- The running surface of a small transport wheel on a workshop compressor.
- Datum: the wheel's centre.
- Rim: plastic, 50 mm wide, 77 mm in radius at its middle and 76.7 mm at its edges, without flanges.
- Six keys stand on the middle of the rim, evenly spaced: 1.5 mm high, 8 mm long around the rim and 2 mm wide.
- The axle is 97.5 mm above the floor when the machine stands level.
- A steel bracket stands 31.5 mm inboard of the wheel's middle.
- Load: 250 N at rest, 500 N over kerbs; walking pace.
- Concrete, gravel and wet ground; long standing in one place. No upkeep by the user.
- 40,000 a year.

No upkeep means no air, so this is a solid ring of natural rubber. Its outside radius is 97.5 mm as moulded, which is the height of the axle.

The rim has no flanges to hold a tyre. The bore is therefore made 75.2 mm in radius and stretched 1.8 mm, or 2.4%, over the rim. Rubber keeps its volume, so this also pushes the tread out by about 1.5 mm. The machine's feet are 428 mm from the axle, so it leans by 0.2° at most, and less once its weight squashes the tyre: near enough level. Six pockets in the bore drop over the rim's keys and stop the tyre from creeping round or walking off sideways.

The tyre is 50 mm wide like the rim, which leaves 6.5 mm to the bracket. Its tread blocks stand 3.5 mm high at the middle and alternate from side to side, so that some are always on the ground.

It is compression moulded between two side plates and a ring of tread segments. The blocks' flanks lean 22° so that each segment can draw straight out.

The part in FreeCAD (millimetres):

```python
"""Tyre."""

import math

import FreeCAD as App
import Part
from FreeCAD import Vector

TYRE_R, TYRE_W, TREADS, TREAD_H, TREAD_FLANK = 97.5, 50, 20, 3.5, 22
RIM_R = 77
KEYS, KEY_H, STRETCH = 6, 1.5, 1.8

ORIGIN, AXIS = Vector(0, 0, 0), Vector(0, 0, 1)


def both_ways(points):
    return [*points, *[(-x, y) for x, y in reversed(points)]]


def both_sides(points):
    return [*points, *[(x, -y) for x, y in reversed(points)]]


def polygon_face(points):
    return Part.Face(Part.makePolygon([*points, points[0]]))


def rim_keys():
    key = Part.makeBox(KEY_H + 2, 8, 2, Vector(RIM_R - 2, -4, -1))
    return [key.rotated(ORIGIN, AXIS, 360 * k / KEYS) for k in range(KEYS)]


def make_crown():
    edge = TYRE_W / 2 - 1
    # The crown arc drops 2 mm from the middle to the edges
    crown_r = (edge**2 + 2**2) / (2 * 2)
    angle = math.asin(edge / crown_r) - 1.5 / crown_r
    x = TYRE_R - crown_r * (1 - math.cos(angle))
    z = crown_r * math.sin(angle)

    top, bottom = Vector(x, 0, z), Vector(x, 0, -z)
    sides = Part.makePolygon(
        [
            bottom,
            Vector(TYRE_R - 3.5, 0, -edge),
            Vector(0, 0, -edge),
            Vector(0, 0, edge),
            Vector(TYRE_R - 3.5, 0, edge),
            top,
        ]
    )
    arc = Part.Arc(top, Vector(TYRE_R, 0, 0), bottom).toShape()
    section = Part.Face(Part.Wire([*sides.Edges, arc]))
    return section.revolve(ORIGIN, AXIS, 360)


def tapered_block(corners, y, height):
    """Convex prism along +Y whose flanks lean inwards by TREAD_FLANK."""
    inset = height * math.tan(math.radians(TREAD_FLANK))
    base = [Vector(x, y, z) for x, z in corners]
    count = len(base)
    top = []
    for i, corner in enumerate(base):
        u = (base[i - 1] - corner).normalize()
        v = (base[(i + 1) % count] - corner).normalize()
        shift = (u + v) * (inset / u.cross(v).Length)
        top.append(corner + shift + Vector(0, height, 0))

    faces = [polygon_face(base), polygon_face(top)]
    for i in range(count):
        j = (i + 1) % count
        faces.append(polygon_face([base[i], base[j], top[j], top[i]]))
    return Part.makeSolid(Part.makeShell(faces))


def make_tyre():
    half, root = TYRE_W / 2, TYRE_R - TREAD_H
    diamond = [(-13.8, 6), (0, -5.5), (13.8, 6), (0, 17.5)]
    wedge = [(0, 7), *both_ways([(10.3, 15.5), (10.3, half + 2)])]
    bar = both_ways([(3.6, 17.8), (3.6, half + 2)])

    crown = make_crown()

    blocks = []
    for corners, turn in ((diamond, 0), (bar, 0), (wedge, 180 / TREADS)):
        block = tapered_block(corners, root - 3, TYRE_R + 1 - (root - 3)).common(crown)
        rows = block.mirror(ORIGIN, AXIS), block
        for k in range(2 * TREADS):
            angle = turn + 3 + 180 * k / TREADS
            blocks += rows[k % 2].rotated(ORIGIN, AXIS, angle).Solids

    profile = both_sides(
        [
            (RIM_R - STRETCH, half - 2),
            (RIM_R - 0.3, half),
            (root - 5.5, half),
            (root - 2, half - 0.8),
            (root, 7.5),
        ]
    )
    carcass = polygon_face([Vector(x, 0, z) for x, z in profile]).revolve(ORIGIN, AXIS, 360)
    return carcass.cut(rim_keys()).multiFuse(blocks)


result = make_tyre()
Part.show(result)
```
